A robot's brush unit is lowered by hand so that its 20 mm pivot stubs drop into upright plates through notches 20.5 mm wide and open at the top; this part then slides along the stub and locks it in, and a spring clip of 3 mm wire, put through the stub 0.2 mm outside this part, keeps it from sliding back out. Each plate has a round seat of 30 mm, 7.3 mm deep from its face, centred on the pivot, and the stub lies up to 0.3 mm below that centre until it is lifted. A plastic bearing sleeve, 20 × 23 × 10 mm, runs on the stub and must be backed over its whole length. Resting on its stops, the unit levers the stub upward with 350 N, and with three times that on a jolt; it is wet outdoor work done with gloves on, and 600 are needed yearly.

The notch is open at the top and the load points up, so the bush has to bridge the opening. Its 29.94 mm nose fills the round seat and bears under the two horns beside the notch. They hold it over 29.94 - 20.5 = 9.4 mm of width and 5.8 mm of length, 55 mm² in all, so a jolt of 1,050 N gives 19 MPa.

The nose ends in a cone that is 0.57 mm smaller in radius. That is more than the 0.3 mm by which the stub hangs low, so pushing the bush in lifts the stub to its place.

A 35 mm flange, 3 mm thick, stops it and gives gloved fingers an edge. The nose is 7 mm long in a 7.3 mm seat, so it rests on the flange alone. Flange and nose together make the 10 mm that back the plastic sleeve, which is pressed into the 23 mm bore.

Turned from 303 stainless, with outside and bore cut in one chucking so that they run true.

The model, in build123d:

```python
"""Pivot bush."""

import math
from collections import namedtuple
from build123d import *

Turned = namedtuple("Turned", "outside inside start edge", defaults=((), 0, 0.5))
PITCH = {3: 0.5, 4: 0.7, 5: 0.8, 6: 1, 8: 1.25, 10: 1.5, 12: 1.75, 16: 2}
NOTCH_SEAT = 30
BUSH_FLANGE, BUSH_FLANGE_T, BUSH_NOSE, BUSH_BORE, BUSH_LEAD = 35, 3, 7, 23, 1.2
BUSH_L = BUSH_FLANGE_T + BUSH_NOSE
PIVOT_BUSH = Turned([(BUSH_FLANGE, BUSH_FLANGE_T), (NOTCH_SEAT - 0.06, BUSH_NOSE - BUSH_LEAD), ((NOTCH_SEAT - 0.06, NOTCH_SEAT - BUSH_LEAD), BUSH_LEAD)],
                    [(BUSH_BORE, BUSH_L)], -BUSH_FLANGE_T)


def contour(steps, start, edge, inside=False):
    """The (radius, z) points along turned steps, with a chamfer at both ends."""
    points, z = [], start
    for d, length in steps:
        first, last = d if isinstance(d, tuple) else (d, d)
        points += [p for p in ((first / 2, z), (last / 2, z + length)) if p not in points[-1:]]
        z += length
    away = edge if inside else -edge
    for way in (1, -1):
        (r, z), after = points[0], points[1]
        if r and r == after[0]:
            points[:1] = [(r + away, z), (r, z + way * edge)]
        points.reverse()
    return points


def ends(piece):
    return piece.start, piece.start + sum(length for _, length in piece.outside)


def half_section(piece):
    inside = contour(piece.inside, piece.start, piece.edge, True) if piece.inside else [(0, z) for z in ends(piece)]
    with BuildSketch(Plane.XZ) as section:
        Polygon(*contour(piece.outside, piece.start, piece.edge), *inside[::-1], align=None)
    return section.sketch


def tap_drill(hole):
    if hole.reamed:
        return round(4 * hole.d - 1) / 4
    return round((hole.d - (hole.pitch or PITCH[hole.d])) * 20) / 20 if hole.tapped else hole.d


def drill(holes):
    """Cuts drilled, tapped and countersunk holes into the part being built."""
    cutters = []
    for hole in holes:
        r, major = tap_drill(hole) / 2, hole.d / 2
        mouth = [(hole.sink / 2, 0), (major, hole.sink / 2 - major)] if hole.sink else [(major, 0)]
        sized = hole.tapped or hole.reamed
        thread = [(major, sized), (r, sized)] if sized else []
        points = [(0, 0), *mouth, *thread, (r, hole.depth), (0, hole.depth + r / math.tan(math.radians(59)))]
        section = Face(Wire.make_polygon([(x, 0, z) for x, z in points]))
        cutters.append(Plane(hole.at, z_dir=hole.along) * Solid.revolve(section, 360, Axis.Z))
    add(cutters, mode=Mode.SUBTRACT)


piece = PIVOT_BUSH
holes = ()

with BuildPart() as part:
    revolve(half_section(piece), Axis.Z)
    if holes:
        drill(holes)

result = part.part
```
